When something gets between the propellers of this quadcopter and meets its nose, this part should touch first and spare the camera and the edge of the 3 mm base plate. From the rotor centre, with y rearward and heights from the plate's underside, the plate's nose is 25 mm wide at y = -85 and widens to 39 mm at y = -76.5, and two M3 screws come up from below at (±15.8, -69.8) into posts. The camera's front is at y = -80 when level, with the lens centre 17 mm high, and its lower edge reaches y = -86 when tilted fully up; the view ahead must stay open. The ground is 6 mm below the plate, and 200 are wanted each year.

The bumper must lead the camera at every tilt. Its front stands at y = -95.3, which is 15 mm ahead of a level camera and about 9 mm ahead of one tilted fully up.

Height is a compromise. The wall ends 11 mm above the plate's underside. From a level lens, its front edge then lies about 23 degrees below the axis; a taller wall would shield the glass better but fill the picture. So the lens is safe against a post met in slow flight, and not against a branch or in a nose-down crash. In fast flight the craft leans nose-down, which brings the camera forward over the bumper. At 35 degrees, the lean that the camera's full tilt is meant for, the bumper is about 1 mm ahead of the glass. With its front 4 mm further back, the glass would be about 2 mm ahead there, and the camera would meet a post first from about 28 degrees. The lead is small: a hard blow tips the craft further, and the glass may then touch too. Beyond about 38 degrees of lean the camera still meets a post first, and the lens is then as open as in a nose-down crash.

It is printed in PA12 powder, which is tough and needs no mould. A pocket follows the plate's nose with 0.3 mm of play, so a blow goes into the plate's edge and not only into the screws. At the front the wall is 10 mm thick. A 2 mm floor runs back under the plate to the post screws, which hold it, and leaves 4 mm to the ground.

The model, in CadQuery:

```python
"""Nose bumper, in its place on the craft: z = 0 is the ground, 6 mm below the plate's underside."""

import cadquery as cq

BASE_Z = 6
NOSE_POST = (15.8, -69.8)
M3_PRINTED = 3.4
BASE_OUTLINE = [(12.5, -85, 5), (19.5, -76.5, 4), (21.5, -66, 4), (14.5, -60, 4), (14.5, -41, 4), (23.2, -31, 4), (23.2, -23, 4), (18, -18.5, 4),
                (18, 18.5, 4), (23.2, 23, 4), (23.2, 31, 4), (15, 41, 4), (16.8, 48, 4), (16.8, 75, 2), (18, 78, 2), (18, 84, 2), (14, 86.5, 2), (14, 94.5, 4)]
FIT = 0.3
SKID_T = 2  # under the base plate
BUMPER_TOP, BUMPER_REAR = 17, -76.5
BUMPER_OUTLINE = [(15, -95.3, 6), (23.2, -83.5, 8), (23.2, BUMPER_REAR, 0)]  # leads the camera up to about 38 degrees of lean


def both_sides(*places):
    return [(side * x, y) for x, y in places for side in (1, -1)]


def outline(half):
    """A sketch through corners (x, y, radius), which are one half of it, mirrored about the y axis."""
    corners = half + [(-x, y, r) for x, y, r in reversed(half)]
    points = [(x, y) for x, y, _ in corners]
    sketch = cq.Sketch().polygon(points + points[:1])
    for x, y, radius in corners:
        if radius:
            sketch = sketch.vertices(cq.selectors.NearestToPointSelector((x, y, 0))).fillet(radius).reset()
    return sketch


def ahead_of_rear(edge):
    return edge.Center().y < BUMPER_REAR - 0.1


floor_z, (nose, cheek) = BASE_Z - SKID_T, BASE_OUTLINE[:2]

bumper = (
    cq.Workplane("XY", origin=(0, 0, floor_z))
    .placeSketch(outline(BUMPER_OUTLINE))
    .extrude(BUMPER_TOP - floor_z)
    .edges("<Z").filter(ahead_of_rear).chamfer(0.9)
)

base_room = (
    cq.Workplane("XY", origin=(0, 0, BASE_Z))
    .placeSketch(outline([(nose[0] + FIT, nose[1] - FIT, nose[2]), (cheek[0] + 2 * FIT, cheek[1] - FIT, 0), (cheek[0] + 2 * FIT, cheek[1] + 1, 0)]))
    .extrude(BUMPER_TOP)
)
bumper = bumper.cut(base_room).edges(">Z").filter(ahead_of_rear).chamfer(0.9)

skid = (
    cq.Workplane("XY", origin=(0, 0, floor_z))
    .placeSketch(outline([(21.5, BUMPER_REAR - 1, 0), (21.5, NOSE_POST[1] + 5.5, 5), (10.5, NOSE_POST[1] + 5.5, 4), (8, BUMPER_REAR + 1, 2)]))
    .extrude(SKID_T)
)
screws = cq.Workplane("XY").pushPoints(both_sides(NOSE_POST)).circle(M3_PRINTED / 2).extrude(BUMPER_TOP)

result = bumper.union(skid).cut(screws)
```
